- Four M12 × 150 cap screws hold a roller deck down on a vehicle's chassis. Each passes up through a cross tube, and this part guides it there and bears its head.
- Datum: the tube's underside, 94.5 mm above the floor.
- Cross tube: 100 mm high, 4 mm wall, with a 25 mm hole in the lower wall and 13.5 mm in the upper one.
- The thread is in a plate from 121.1 to 137 mm above the datum. A steel post, 32 mm across with a 13.5 mm bore, and a shim fill the space between the tube and the plate. Other tubes lie directly on that plate, so the screw must not come out of it.
- The screw's head is 18 mm across, and must be reached with a key while the vehicle stands on its wheels.
- Worst pull: 6.6 kN on one screw, when a half pallet of 500 kg stands on the outermost roller, at one end.
- 480 needed a year.

If the screw squeezed the tube's two walls together, they would bend before the joint was tight. The sleeve therefore passes through the lower wall and stands against the inside of the upper one, so the clamping force runs through it alone.

Its length follows from the screw. A 150 mm screw that must end below 137 mm needs its head at least 13 mm under the tube. I take 14 mm, which makes the sleeve 110 mm long and leaves nearly 15 mm of thread engaged. The head then hangs in the open, with 68 mm below it for a key.

I turn it from S235, which welds to the tube. The outside is 24 mm, to enter the 25 mm hole, and the bore 14 mm, so the 18 mm head still has a seat. That leaves a 5 mm wall and 298 mm²: with the screw tightened to 20 kN, the sleeve bears 67 MPa.

The model, in build123d:

```python
"""Deck sleeve. It leads a deck screw through the cross tube, so that a key reaches the head while the vehicle stands on its wheels.
Its origin is at its lower end, where the head bears, 14 under the tube; z points up."""

from build123d import *

THIN = 1.52
PAN_TOP = 196
FRAME_TUBE = (50, 100, 4)
FRAME_TOP = PAN_TOP - THIN
FRAME_BOTTOM = FRAME_TOP - FRAME_TUBE[1]
DECK_SLEEVE, DECK_HEAD_Z = (24, 5), FRAME_BOTTOM - 14  # the deck's screws have their heads under the chassis


def outline(corners, radii=()):
    """A polygon, rounded at the corners that have a radius."""
    turn = sum(a[0] * b[1] - a[1] * b[0] for a, b in zip(corners, [*corners[1:], corners[0]]))
    with BuildSketch(mode=Mode.PRIVATE) as shape:
        Polygon(*(corners if turn > 0 else corners[::-1]), align=None)
        for corner, radius in zip(corners, radii):
            if radius:
                fillet(shape.vertices().sort_by_distance((*corner, 0))[0], radius)
    return shape.sketch


def chamfered(corners):
    """Corners (r, z) of a turned profile; a third figure is a chamfer there."""
    points = []
    for before, corner, after in zip([corners[-1], *corners], corners, [*corners[1:], corners[0]]):
        here = Vector(corner[:2])
        points += [tuple(here + (Vector(other[:2]) - here).normalized() * corner[2])[:2] for other in (before, after)] if len(corner) > 2 else [corner]
    return points


def sleeve(bore, outside, z0, z1, edge=0):
    corner = (edge,) if edge else ()
    inner = corner if bore else ()
    return [(bore / 2, z0, *inner), (outside / 2, z0, *corner), (outside / 2, z1, *corner), (bore / 2, z1, *inner)]


corners = sleeve(DECK_SLEEVE[0] - 2 * DECK_SLEEVE[1], DECK_SLEEVE[0], 0, FRAME_TOP - FRAME_TUBE[2] - DECK_HEAD_Z)

with BuildPart(mode=Mode.PRIVATE) as body:
    revolve(Plane.XZ * outline(chamfered(corners)), Axis.Z)

result = body.part
```
